Inside a humanoid robot's chest, a depth camera looks out through a window in the shell with only 0.4 mm to spare all round. Something must hold it up from the shelf below. The camera weighs 72 g and is 90 x 25 x 25 mm. In its back are two M3 threads, 45 mm apart and at most 3 mm deep, 55 mm above the shelf's top.

The shelf is 6 mm thick. Two M3 screws come up through it, 20 mm to each side of the middle and 4 mm behind the camera's back. The camera's plug leaves backward, 37 mm to one side, and a loudspeaker's 3 mm lead runs backward on the centre line, 24 mm above the shelf. The robot walks, so the mount is shaken at each step. Build 200 a year.

The window's 0.4 mm asks for a stiff, true mount more than a strong one. A bent bracket would add the error of its bend, so I use a flat upright of 8 mm 6061-T6 plate, cut by laser. The lower edge, on which it stands, is then milled square to within 0.05 mm, at the full height of 63 mm. A laser can leave it 0.2 mm out over the 8 mm, which would lean the post by 1.4 degrees and shift the camera's face, 29 mm ahead of the foot's screws, by 0.7 mm up or down. The thickness comes from the foot: the M3 screws are tapped into the lower edge, with 2.5 mm of metal on either side of the thread.

The post is 58 mm wide and 63 high. The plug, 37 mm out, passes beside it. An opening of 28 x 41 mm lets the loudspeaker's lead through and saves weight, with 15 mm left in each leg.

The camera's threads are shallow. Counterbores 0.5 mm deep in the back leave 7.5 mm under the heads, so M3 x 10 screws enter by 2.5 mm. With 7 mm there they would enter by 3 mm, the whole depth; a screw may be 0.3 mm over its length, and would then meet the bottom before its head clamps the camera. With 7.5 mm they enter by 2.2 to 2.8 mm. The 7.5 mm is milled to size from the front face, because the plate's own thickness varies too.

The part in CadQuery (millimetres):

```python
"""Camera post, where it stands in the robot: x is the robot's left, y its back, z up from the floor. The shelf's top is z = 1316, the camera's back y = -85."""

import cadquery as cq

# M3
PITCH = 0.5
CORE = 2.5
CLEARANCE = 3.4
CAP_HEAD = 5.5
SHELF_Z = 1310
PLATE_T = 6
CHEST_CAMERA = (-110, 1371)
CAMERA = (90, 25, 25)

POST_Y, POST_T = CHEST_CAMERA[0] + CAMERA[1], 8
BOTTOM, TOP = SHELF_Z + PLATE_T, CHEST_CAMERA[1] + 8

post = cq.Workplane("XY", origin=(0, POST_Y + POST_T / 2, BOTTOM)).box(58, POST_T, TOP - BOTTOM, centered=(True, True, False))

window_bottom, window_top = SHELF_Z + 16, CHEST_CAMERA[1] - 4
window = (
    cq.Workplane("XY", origin=(0, POST_Y + POST_T / 2, window_bottom))
    .box(28, 3 * POST_T, window_top - window_bottom, centered=(True, True, False))
    .edges("|Y")
    .fillet(8.5)
)
post = post.cut(window)

# RealSense D435: two M3, 45 apart
back = cq.Plane(origin=(0, POST_Y + POST_T, CHEST_CAMERA[1]), xDir=(-1, 0, 0), normal=(0, 1, 0))
post = (
    post.copyWorkplane(cq.Workplane(back))
    .pushPoints([(-22.5, 0), (22.5, 0)])
    .cboreHole(CLEARANCE, CAP_HEAD + 1, 0.5)      # the 7.5 under the heads is held from the front face
)

# Tapped holes: blind, with the tap drill running on
thread = SHELF_Z + 12 + 1.5 * PITCH
drilled = thread + 2 * PITCH
tapped = (
    cq.Workplane("XZ")
    .polyline([
        (0, BOTTOM - 0.01),
        (3 / 2, BOTTOM - 0.01),
        (3 / 2, thread),
        (CORE / 2, thread),
        (CORE / 2, drilled),
        (0, drilled + 0.3 * CORE),
    ])
    .close()
    .revolve(360, (0, 0), (0, 1))
)
for x in (-20, 20):
    post = post.cut(tapped.translate((x, POST_Y + 4, 0)))

result = post
```
